- Purpose: four soft push keys with which a worker guides a robot arm by hand. The mat also keeps dust and splashes (IP54) out of the plastic cap that it sits in.
- Datum: the top of a circuit board, 33 × 36 mm with 4.5 mm corners.
- On the board: four switches, 2.5 mm high, at quarter turns on a 16 mm circle.
- Above it: the cap, its outer face about 11 mm up, with a hole of 6.8 mm at its narrowest over each switch.
- The cap's four screw bosses, 5 mm across at the board, reach down to it on a 24 × 27 mm pattern.
- A round rim in the cap, 25 mm across inside, ends 2.9 mm above the board.
- Bare or gloved fingers, 0 to 45 °C.
- 300 a year.

One piece has to flex, return and seal, so I mould mat and keys together in silicone. Compression moulding suits a small open shape like this one at 300 a year.

The mat covers the board and is 3.4 mm thick. The cap's rim stops at 2.9 mm, so it squeezes the mat by 0.5 mm, about 15%, in a closed ring round all four keys. That is the seal. The screw bosses lie outside it and pass through 5.15 mm holes, which also locate the mat.

Under each key a tapered pocket, 2.9 mm high, clears the switch by 0.4 mm, so a resting key presses nothing. The pocket is 8 mm across at its top and the key 6 mm, which leaves a 0.5 mm skin round the key to flex.

The keys taper slightly toward the top for release from the mould and clearance in the cap's holes. They end 12.5 mm above the board, a little over 1 mm proud of the cap, where a gloved finger finds them.

The model, in CadQuery:

```python
"""Key mat."""

import math
import cadquery as cq

KEYPAD = (33, 36, 4.5)
KEYPAD_SCREWS = (24, 27)
KEY_MAT = 3.4
KEY_BOSS = 5
KEYS, KEY_D, KEY_CIRCLE, KEY_TOP, KEY_ROOM = 4, 6, 16, 12.5, 2.9  # over switches 2.5 high


def turned(corners):
    """A round piece from its half section of (r, z)."""
    return cq.Workplane("XZ").polyline(corners).close().revolve(360, (0, 0, 0), (0, 1, 0))


def on_circle(piece):
    """The piece at each key's place."""
    return (
        cq.Workplane("XY")
        .polarArray(KEY_CIRCLE / 2, 0, 360, KEYS)
        .eachpoint(lambda loc: piece.val().moved(loc))
    )


# The key tapers by 0.3 and has a 0.6 chamfer, measured along its side and top
top_r = KEY_D / 2 - 0.3
slope = math.atan2(0.3, KEY_TOP - 1)
key = turned([
    (0, 1),
    (KEY_D / 2, 1),
    (top_r + 0.6 * math.sin(slope), KEY_TOP - 0.6 * math.cos(slope)),
    (top_r - 0.6, KEY_TOP),
    (0, KEY_TOP),
])

# The well under each key widens downward at 5 degrees
well_r = KEY_D / 2 + 1
well = turned([
    (0, KEY_ROOM),
    (well_r, KEY_ROOM),
    (well_r + (KEY_ROOM + 1) * math.tan(math.radians(5)), -1),
    (0, -1),
])

mat = (
    cq.Workplane("XY")
    .rect(KEYPAD[0], KEYPAD[1])
    .extrude(KEY_MAT)
    .edges("|Z")
    .fillet(KEYPAD[2])
)
screws = (
    cq.Workplane("XY")
    .rarray(*KEYPAD_SCREWS, 2, 2)
    .circle((KEY_BOSS + 0.15) / 2)
    .extrude(KEY_MAT)
)

result = mat.cut(screws).union(on_circle(key)).cut(on_circle(well))
```
